The foremost of three motor rings in a robotic eye reads its angle from a scale far behind it, so its 1 mm thick encoder board has to be carried back past the two other rings, which are 29 mm across and turn separately. Taking the board's front face as datum, the ring's rear face is 33.4 mm ahead. The ring has two ears with M2 threads in hollow spigots, 3.17 across and 0.7 high, at radius 17.75 and ±28.5°; the board has clearance holes on the same pattern. A connector, 11.3 wide over its ears and 4.7 high, stands in the middle of the board between radii 14.8 and 18.6, and its 1.35 mm lead runs forward past the ring. Neighbouring brackets come no nearer than about ±38.5°, where a rubber bumper on the rearmost ring strikes this bracket's flank, at radius 18 and 3.5 mm ahead of the datum; a fixed rib passes at radius 21.5. The load is a board of under 1 g, at up to 5000 rad/s², and the bumper's push, with a motor's peak of 0.03 N m behind it. 400 a year are needed.

With under 1 g to carry, the inertia load is below 0.1 N, and the bumper's steady push is 0.03 N m at 18 mm, or 1.7 N. Both are small for a metal part; what matters is that the board stays parallel to the scale and square to the ring. Two separate posts could each lean, so I join them in one piece of 7075: two rails with a 5.8 mm bridge at the ring's end.

The rails lie between radii 15.5 and 20, 1 mm outside the turning rings and 1.5 inside the rib. Each spans 14°, about 4.3 mm wide, which leaves about 1 mm of metal beside a 2.2 mm hole. The bumper's 1.7 N, 24 mm from the bridge, bends a rail with 40 N mm; on a section modulus of about 11 mm³ that is under 4 MPa, and a blow ten times as hard would still be far below 7075's yield of about 500 MPa. The long M2 screws run through board and rail into the ring, so one pair clamps everything. Sockets 3.2 wide and 0.9 deep locate the bracket on the spigots.

Between the rails a window of 43° lets the connector stand and its plug come off. The bridge has a 3 mm wide groove, open outward with its floor at radius 18.6, for the lead. It is milled upright, rails first, then turned over for the bridge's face.

The model, in build123d:

```python
"""Front bracket."""

from math import cos, hypot, radians, sin
from build123d import *

M2_CLEAR = 2.2
RING_L = 15.2
RING_GAP = 1
FIRST_RING_Z = 4.4
RING_PITCH = RING_L + RING_GAP
RING_Z = [FIRST_RING_Z + k * RING_PITCH for k in range(3)]
RAIL_R0, RAIL_R1, RAIL_ANGLE, RAIL_SPAN = 15.5, 20, 28.5, 14
RAIL_HOLE_R = (RAIL_R0 + RAIL_R1) / 2
CARRIAGE_ANGLE, WINDOW_ANGLE = RAIL_ANGLE + RAIL_SPAN / 2, RAIL_ANGLE - RAIL_SPAN / 2
RAIL_OUTER_R = 0.7
RAIL_INNER_R = 1.2
SOCKET_DEPTH = 0.9
SOCKET_D = 3.2
GROOVE_W = 3
GROOVE_FLOOR = 18.6
GROOVE_R = 1
BRIDGE_L = 5.8
ENCODER_Z = 2.4
ENCODER_T = 1
BRACKET_Z = ENCODER_Z + ENCODER_T


def polar(r, angle):
    return r * cos(radians(angle)), r * sin(radians(angle))


RAIL_HOLES = [polar(RAIL_HOLE_R, side * RAIL_ANGLE) for side in (-1, 1)]


def sector(r0, r1, start, end, inner_r=0, outer_r=0):
    """Part of an annulus between two angles, its corners rounded."""
    middle = (start + end) / 2
    with BuildSketch() as sketch:
        with BuildLine():
            ThreePointArc(polar(r0, start), polar(r0, middle), polar(r0, end))
            Line(polar(r0, end), polar(r1, end))
            ThreePointArc(polar(r1, end), polar(r1, middle), polar(r1, start))
            Line(polar(r1, start), polar(r0, start))
        make_face()
        for r, radius in ((r0, inner_r), (r1, outer_r)):
            if radius:
                fillet(corners_at(sketch, r), radius)
    return sketch.sketch


def corners_at(sketch, r):
    return [v for v in sketch.vertices() if abs(hypot(v.X, v.Y) - r) < 1e-3]


def rail_outlines(r0=RAIL_R0, inner_r=RAIL_INNER_R):
    return [sector(r0, RAIL_R1, start, start + RAIL_SPAN, inner_r, RAIL_OUTER_R) for start in (-CARRIAGE_ANGLE, WINDOW_ANGLE)]


def flange_outline():
    return sector(RAIL_R0, RAIL_R1, -CARRIAGE_ANGLE, CARRIAGE_ANGLE, RAIL_INNER_R, RAIL_OUTER_R)


def bridge_outline():
    with BuildSketch() as sketch:
        add(flange_outline())
        with Locations((GROOVE_FLOOR, 0)):
            Rectangle(GROOVE_W, GROOVE_W, align=(Align.MIN, Align.CENTER), mode=Mode.SUBTRACT)
        fillet([v for v in sketch.vertices() if abs(v.X - GROOVE_FLOOR) < 1e-3], GROOVE_R)
    return sketch.sketch


leg = 2

length = RING_Z[leg] - BRACKET_Z
with BuildPart() as part:
    with BuildSketch():
        add(rail_outlines())
    extrude(amount=length - BRIDGE_L)
    with BuildSketch(Plane.XY.offset(length)):
        add(bridge_outline())
    extrude(amount=-BRIDGE_L)
    with Locations(*[(x, y, length) for x, y in RAIL_HOLES]):
        CounterBoreHole(M2_CLEAR / 2, SOCKET_D / 2, SOCKET_DEPTH, length)

result = part.part
```
